The cover of a flanged steam trap has a tapped opening straight above the valve seat, so that a fitter can look at the seat without lifting the cover. This part closes the opening.

- Opening: Rp 1 1/4 pipe thread (ISO 7, 11 threads per inch), 16 mm deep from the flat top of an 81 mm boss.
- Below the thread lies the outlet passage. The seat's head stands 37 mm below the boss face and must not be touched.
- Steam up to 10 bar and 185 °C; water test at 20 bar, which pushes outwards with 2.8 kN.
- Opened about once a year with an ordinary spanner, and must close tight again each time.
- Damp plant rooms.
- 1,000 a year.

The opening has a parallel pipe thread, so a 1:16 taper thread with sealant closes it without a gasket. The thread reaches its full 41.9 mm at the gauge length, 12.7 mm from the tip. One turn by spanner adds 2.3 mm, so about 15 mm is engaged and the tip stays inside the 16 mm of thread.

The shank is 29 mm long. The hexagon then stands 14 mm above the boss, which leaves travel for tightening further after repeated openings.

The hexagon is 46 mm across flats, wider than the shank, so milling the flats does not touch the thread. It is 9 mm high and chamfered at both ends.

The plug is turned from round C45 bar and zinc plated against the damp. The tip has a 2 mm chamfer to start the thread.

The model, in CadQuery:

```python
"""Top plug."""

import math
import cadquery as cq

R1_1_4 = (41.91, 25.4 / 11)
TAPER = 1 / 16
PLUG_AF, PLUG_HEAD = 46, 9
TOP_PLUG_L = 29
TOP_PLUG_TIP = 2
GAUGE_L = 12.7  # R1 1/4: hand tight at the gauge length, then a turn by spanner


def turned(*points):
    """A half section (r, z), revolved about z."""
    return cq.Workplane("XZ").polyline(points).close().revolve(360, (0, 0, 0), (0, 1, 0))


def hex_chamfer(af):
    """Inner radius, outer radius and depth of the 20 degree chamfer on a hexagon's end."""
    inner, outer = af / 2 - 0.5, 0.6 * af
    return inner, outer, (outer - inner) * math.tan(math.radians(20))


def hexagon(af, height):
    """A hexagon on z = 0, chamfered at both ends."""
    inner, outer, drop = hex_chamfer(af)
    return (
        cq.Workplane("XY")
        .polygon(6, af / math.cos(math.radians(30)))
        .extrude(height)
        .intersect(
            turned((0, 0), (inner, 0), (outer, drop), (outer, height - drop), (inner, height), (0, height))
        )
    )


def plug_crests():
    """Radius and distance from the tip along the top plug's thread: 1:16 to the gauge plane, truncated crests beyond."""
    r = R1_1_4[0] / 2
    small = r - (GAUGE_L - TOP_PLUG_TIP) * TAPER / 2
    return [(small - TOP_PLUG_TIP, 0), (small, TOP_PLUG_TIP), (r, GAUGE_L), (r, TOP_PLUG_L)]


result = hexagon(PLUG_AF, PLUG_HEAD).union(
    turned((0, 0), *plug_crests(), (0, TOP_PLUG_L)).translate((0, 0, -TOP_PLUG_L))
)
```
